- Closes the front of a camera drone above its hanging camera, and holds two air grilles. Datum: nose y=0, centreline x=0, ground z=0; mm.
- Top shell behind it: seam at y=5.7 on the centreline, 6.6 at x=±16, 18.9 at x=±31.7, with 0.15 gap. Outer surfaces run on flush.
- Lower body begins at y=19.
- Held by the two upright 1.7 mm screws that hold the shell, at (±25.5, 24.3), in a 1.2 mm space between z=46.6 and 47.8.
- Grilles: 0.3 thick, one per cheek, about x=16.4 to 30.3 and z=43.4 to 53.3, on faces swept back 27°. Cooling air enters through them.
- Camera and its mount: keep |x|<20, z<49 free behind y=8.
- Load: handling only.
- Quantity: 30,000 a year.

With only handling loads, this can be a thin shell: PC-ABS, injection moulded, nominally 1 mm thick. It is drawn forward and parted along its seam.

The grilles are too thin to hold themselves, so each gets a pocket 1.2 mm behind the cheek's face, measured fore and aft, with a ledge 0.6 mm wide all round for glue. Inside the ledge the cheek is open to the air.

Two tabs reach back into the 1.2 mm space at the shell's screws. They are clamped there, so the cap needs no screws of its own. Their faces taper slightly for the mould, and two pins from below form their 2 mm holes. The underside is cut away behind y=8 for the camera. A fine groove runs from grille to grille and on along the cheeks, as a style line.

CAD program (build123d, mm):

```python
"""Nose cap."""

import math
from build123d import *

WALL = 1.0
DRAFT = 1.0
CORNER = 0.5
CLEAR = 2.0
HULL = [
    (-1, 49.8, 13.0, 49.8, 16.5, 52.3, 26.0, 53.0, 28.0, 50.0),
    (3, 52.3, 13.8, 52.2, 18.3, 54.3, 27.5, 54.4, 29.6, 51.0),
    (7, 53.6, 14.5, 53.4, 20.3, 55.7, 29.0, 55.8, 31.2, 51.8),
    (12, 54.7, 15.0, 54.4, 22.3, 57.0, 29.6, 57.2, 31.9, 52.3),
    (19, 55.8, 15.2, 55.4, 23.0, 58.0, 29.8, 58.0, 32.0, 52.4),
    (30, 57.3, 15.5, 56.8, 22.8, 58.6, 29.0, 58.0, 31.2, 52.2),
    (44, 58.7, 15.9, 58.2, 22.0, 58.6, 27.2, 56.9, 29.4, 51.6),
    (64, 59.6, 16.0, 58.9, 20.5, 57.4, 24.2, 54.7, 26.3, 50.4),
    (88, 59.4, 15.3, 58.2, 18.5, 55.4, 21.2, 52.7, 23.7, 49.6),
    (104, 58.9, 14.7, 57.6, 17.6, 54.8, 20.4, 52.1, 23.25, 49.5),
    (122, 58.1, 14.3, 56.9, 17.3, 54.2, 20.2, 51.6, 23.05, 49.2),
    (128, 57.4, 13.6, 56.0, 16.6, 53.4, 19.5, 50.8, 22.5, 48.4),
    (132, 55.7, 12.5, 54.6, 15.3, 52.2, 18.1, 49.7, 21.0, 47.4),
    (135, 52.2, 10.6, 51.4, 13.0, 49.7, 15.3, 47.9, 17.6, 46.0),
    (137, 49.0, 7.5, 48.5, 9.3, 47.3, 11.0, 46.1, 12.8, 44.7),
]
CHEEK = [
    (-1, 46.0, 26.0, 44.0, 21.5, 42.6, 13.0, 46.9),
    (3, 45.2, 28.0, 42.9, 22.0, 41.1, 12.9, 46.4),
    (7, 44.5, 29.5, 42.0, 22.0, 40.1, 12.8, 46.2),
    (12, 43.6, 29.8, 40.3, 21.6, 39.3, 12.6, 46.0),
    (21, 43.0, 29.8, 39.2, 21.0, 38.6, 12.4, 45.7),
]
NOSE_FRONT = [(0, 0.9), (12.6, 1.7), (15.7, 0)]  # plan of the lip; the cheek's face runs on from the last point
FACE_ANGLE = 27  # the cheeks' faces are swept back by this
NOSE_SEAM = [(0, 5.7, 0), (16, 6.6, 2), (31.7, 18.9, 0), (60, 18.9, 0)]
NOSE_REAR, LIP_REAR, LIP_SEAM_Z, CHEEK_SEAM_Z = 18.9, 8, 48.7, 46.6
GRILLE = [(16.4, 48.3, 1), (17.5, 46.0, 1), (23.4, 43.4, 1.5), (30.3, 45.4, 0.8), (29.2, 53.3, 0.8), (18.0, 51.4, 1)]  # x, z
GRILLE_SEAT = 1.2
GRILLE_LEDGE = 0.6
FRONT_POST = (25.5, 24.3)
POST_Z, MOUNT_Z = 46.6, 47.8


def tan(degrees):
    return math.tan(math.radians(degrees))


def pairs(*places):
    """The places and their mirror images across the centre line."""
    return [(side * x, *rest) for x, *rest in places for side in ((1, -1) if x else (1,))]


def whole(half):
    """A closed outline from the corners of its +x half."""
    return [*half, *((-x, *rest) for x, *rest in reversed(half) if x)]


def row_at(rows, t):
    """The row at t, on smooth curves through the given rows that never overshoot them."""
    k = max(0, min(len(rows) - 2, sum(r[0] <= t for r in rows) - 1))
    h = rows[k + 1][0] - rows[k][0]
    s = (t - rows[k][0]) / h

    def slope(j, i):
        p, q = ((rows[b][i] - rows[b - 1][i]) / (rows[b][0] - rows[b - 1][0]) for b in (max(j, 1), min(j + 1, len(rows) - 1)))
        return 2 * p * q / (p + q) if p * q > 0 else 0

    return [(1 + 2 * s) * (1 - s) ** 2 * rows[k][i] + s * (1 - s) ** 2 * h * slope(k, i) + s * s * (3 - 2 * s) * rows[k + 1][i] + s * s * (s - 1) * h * slope(k + 1, i)
            for i in range(1, len(rows[0]))]


def steps(start, end, count):
    return [start + (end - start) * k / (count - 1) for k in range(count)]


def inset(corners, by):
    """The outline with each side moved inward."""
    points = [Vector(c[0], c[1]) for c in corners]
    way = math.copysign(1, sum(a.cross(b).Z for a, b in zip(points, points[1:] + points[:1])))
    moved = []
    for k, p in enumerate(points):
        a, b = (p - points[k - 1]).normalized(), (points[(k + 1) % len(points)] - p).normalized()
        q = p + Vector(-a.Y - b.Y, a.X + b.X) * (way * by / (1 + a.dot(b)))
        ease = corners[k][2] if len(corners[k]) > 2 else 0
        moved.append((q.X, q.Y, ease and max(ease - by * way * a.cross(b).Z / (1 + a.dot(b)), 0.25)))
    return moved


def outline(corners, axis="z", at=0.0, flowing=False):
    """A closed wire square to the axis. Corners are (u, v, ease): each is rounded from that far before it to that far after it."""
    place = {"x": lambda u, v: Vector(at, u, v), "y": lambda u, v: Vector(u, at, v), "z": lambda u, v: Vector(u, v, at)}[axis]
    points, ends, edges = [place(*c[:2]) for c in corners], [], []
    for k, p in enumerate(points):
        a, b = points[k - 1] - p, points[(k + 1) % len(points)] - p
        ease = corners[k][2] if len(corners[k]) > 2 else 0
        before, after = min(ease, 0.45 * a.length), min(ease, 0.45 * b.length)
        if not flowing:
            before = after = min(before, after)
        ends.append((p + a.normalized() * before, p, p + b.normalized() * after))
    for (start, p, end), (following, *_) in zip(ends, ends[1:] + ends[:1]):
        if (end - start).length > 1e-6:
            edges.append(Edge.make_bezier(start, p, end) if flowing else Edge.make_tangent_arc(start, p - start, end))
        edges.append(Edge.make_line(end, following))
    return Wire(edges)


def slab(corners, start, end, draft=0.0, axis="z"):
    """The outline drawn out along the axis, narrowing from start to end by the draft."""
    first = outline(corners, axis, start)
    if draft:
        return Solid.make_loft([first, outline(inset(corners, abs(end - start) * tan(draft)), axis, end)], ruled=True)
    return Solid.extrude(Face(first), Vector(*((end - start) * (axis == name) for name in "xyz")))


def block(x0, x1, y0, y1, z0, z1):
    return Solid.make_box(abs(x1 - x0), abs(y1 - y0), abs(z1 - z0), Plane((min(x0, x1), min(y0, y1), min(z0, z1))))


def post(place, d, start, end, draft=0.0, axis="z"):
    """A round boss or hole along the axis, of diameter d at start, narrowing by the draft."""
    u, v = place
    plane = Plane({"x": (start, u, v), "y": (u, start, v), "z": (u, v, start)}[axis], z_dir=[math.copysign(axis == name, end - start) for name in "xyz"])
    length = abs(end - start)
    return Solid.make_cone(d / 2, d / 2 - length * tan(draft), length, plane) if draft else Solid.make_cylinder(d / 2, length, plane)


def other_side(shape):
    return shape.mirror(Plane.YZ)


def both(*shapes):
    return [*shapes, *map(other_side, shapes)]


def cut(*shapes):
    add(list(shapes), mode=Mode.SUBTRACT)


def hull_half(y):
    """Corners of the hull's +x half at y, from the top of the flank to the crown."""
    crown, x1, z1, x2, z2, x3, z3, x4, z4 = row_at(HULL, y)
    return [(x4, z4, 2.2), (x3, z3, 4), (x2, z2, 4), (x1, z1, 1.3), (0, crown, 9)]


def nose_section(y):
    half = hull_half(y)
    foot, x1, z1, x2, z2, x3, z3 = row_at(CHEEK, y)
    return whole([(x3, z3, 2), (x2, z2, 2), (x1, z1, 3), (half[0][0] + 0.05, foot, 2), *half])


def skin(section, stations, wall=0.0, shift=0.0, ruled=False):
    """A loft along y; with a wall, the room inside it."""
    return Solid.make_loft([outline(inset(section(y), wall) if wall else section(y), "y", y + shift, flowing=True) for y in stations], ruled)


def face_y(x):
    return NOSE_FRONT[-1][1] + (x - NOSE_FRONT[-1][0]) * tan(FACE_ANGLE)


def before_nose(back=0.0, cheek_back=0.0, ease=0.0):
    """All that lies ahead of the lip and the cheeks' faces."""
    plan = [*((x, y + back, ease) for x, y in NOSE_FRONT[:-1]), (NOSE_FRONT[-1][0], NOSE_FRONT[-1][1] + cheek_back, ease), (40, face_y(40) + cheek_back), (40, -9)]
    return slab(whole(plan), 30, 70)


def before_seam(shift):
    return slab(whole([*((x, y + shift, r) for x, y, r in NOSE_SEAM), (NOSE_SEAM[-1][0], -40, 0)]), -10, 90)


def grille_prism(shrink, front, back):
    """The left grille's outline, between two depths behind the cheek's face."""
    between = slab([(10, face_y(10) + front), (40, face_y(40) + front), (40, face_y(40) + back), (10, face_y(10) + back)], 30, 70)
    return slab(inset(GRILLE, shrink), -6, 20, axis="y") & between


def under_lip(shift=0.0):
    """The nose is open underneath, over the gimbal."""
    return slab(whole([(20 + shift, 30), (20 + shift, 49 + shift)]), LIP_REAR - shift, 30, -DRAFT, "y")


x, y = FRONT_POST
with BuildPart() as room:
    add(skin(nose_section, steps(1.5, 21, 9), WALL, 0.15))
    cut(before_nose(WALL + 0.2, GRILLE_SEAT + WALL + 0.15, WALL))
    fillet([e for e in room.edges(Select.NEW) if e.geom_type != GeomType.LINE], CORNER)  # where the front wall meets the skin
with BuildPart() as cap:
    add(skin(nose_section, steps(-1, 20, 10)))
    cut(before_nose())
    cut(room.part)
    add(before_seam(0), mode=Mode.INTERSECT)
    cut(under_lip())
    cut(*both(grille_prism(0, -1, GRILLE_SEAT), grille_prism(GRILLE_LEDGE, 0, GRILLE_SEAT + WALL + 0.3)))
    plan = [(x - 3, face_y(x - 3) + GRILLE_SEAT + 0.05), (30.7, face_y(30.7) + GRILLE_SEAT + 0.05), (31.4, 13), (31.4, NOSE_REAR - 0.3), (30.4, NOSE_REAR - 0.3), (29, y + 2.6, 2), (x - 2.7, y + 2.6, 2)]
    side = [(0, POST_Z - 0.21), (y + 3, POST_Z + 0.05), (y + 3, MOUNT_Z - 0.06), (0, MOUNT_Z + 0.2)]
    add(both(slab(plan, POST_Z - 1, MOUNT_Z + 1) & slab(side, 20, 34, axis="x")))  # tabs that the shell screws pass through, from below
    cut(*(post(p, CLEAR, POST_Z - 1, MOUNT_Z + 1) for p in pairs(FRONT_POST)))
    lines = block(-GRILLE[1][0], GRILLE[1][0], -2, 3, LIP_SEAM_Z - 0.15, LIP_SEAM_Z + 0.15), *both(block(GRILLE[4][0], 33, 5, 10, CHEEK_SEAM_Z - 0.15, CHEEK_SEAM_Z + 0.15))
    cut(*(line & before_nose(0.2, 0.2) for line in lines))  # style lines from grille to grille, and on along the cheeks
    cut(*both(slab([(31.05, 7), (31.6, 11.5), (31.72, 20), (34, 20), (34, 7)], CHEEK_SEAM_Z - 0.15, CHEEK_SEAM_Z + 0.15)))

result = cap.part
```
